At the top of an artificial knee's damper, the rod has to be hinged to the knee head. The head has an 18 mm wide slot with an 8 mm pin across it, and the slot's flat floor lies 8 mm ahead of the pin's axis. Two bought flanged bushes run on the pin: 10 mm outside, 7 mm long under a flange 1 mm thick. The rod's shoulder stands 17 mm below the axis, and its M6 thread reaches 10 mm further up. With the knee straight, the rod leans 4.6° toward the slot's floor; the head then turns 135° away from it. The rod pushes with up to 4.3 kN and pulls with 6.0 kN. 200 pieces a year are wanted.

Width comes first: two 1 mm flanges in an 18 mm slot leave 16 mm, and I take 15.8 mm so that the hinge moves freely. The 10 mm bore is reamed through in one pass, which lines up both bushes. They bear with 6,000/(8 × 14) = 54 MPa.

The head has a radius of 7.5 mm, 0.5 mm short of the slot's floor, and leaves 2.5 mm of wall around the bore. At 6.0 kN those walls see 6,000/79 = 76 MPa, so 7075 is ample and lighter than steel.

Below the bore the shank tapers to 10 mm. With parallel sides its lower corner would stand 8.8 mm ahead of the axis when the knee is straight, and hit the floor. The M6 thread ends in the bore, and the rod stops 2 mm below the bushes. Milled from plate, then anodised.

The model, in FreeCAD:

```python
"""Knee rod eye."""

import FreeCAD as App
import Part
from FreeCAD import Vector
from math import acos, atan2, cos, hypot, sin

NX = Vector(-1, 0, 0)
PZ = Vector(0, 0, 1)

KNEE_EYE_R, KNEE_EYE_THICK, KNEE_EYE_SHANK = 7.5, 15.8, 17
SHANK_HALF_WIDTH = 5
BORE = 10
TAP, TAP_DEPTH = 6, 15

# side view: the shank's flanks run tangent to the eye
x = -KNEE_EYE_THICK / 2
angle = atan2(-KNEE_EYE_SHANK, SHANK_HALF_WIDTH) + acos(KNEE_EYE_R / hypot(SHANK_HALF_WIDTH, KNEE_EYE_SHANK))
y, z = KNEE_EYE_R * cos(angle), KNEE_EYE_R * sin(angle)

right, top, left = Vector(x, y, z), Vector(x, 0, KNEE_EYE_R), Vector(x, -y, z)
bottom_left = Vector(x, -SHANK_HALF_WIDTH, -KNEE_EYE_SHANK)
bottom_right = Vector(x, SHANK_HALF_WIDTH, -KNEE_EYE_SHANK)

outline = Part.Wire([
    Part.Arc(right, top, left).toShape(),
    Part.LineSegment(left, bottom_left).toShape(),
    Part.LineSegment(bottom_left, bottom_right).toShape(),
    Part.LineSegment(bottom_right, right).toShape(),
])
piece = Part.Face(outline).extrude(Vector(KNEE_EYE_THICK, 0, 0))

# reamed bore through the eye
piece = piece.cut(Part.makeCylinder(BORE / 2, KNEE_EYE_THICK + 2, Vector(KNEE_EYE_THICK / 2 + 1, 0, 0), NX))

# tapped hole up the shank, open into the bore
piece = piece.cut(Part.makeCylinder(TAP / 2, TAP_DEPTH, Vector(0, 0, -KNEE_EYE_SHANK), PZ))

result = piece
Part.show(result)
```
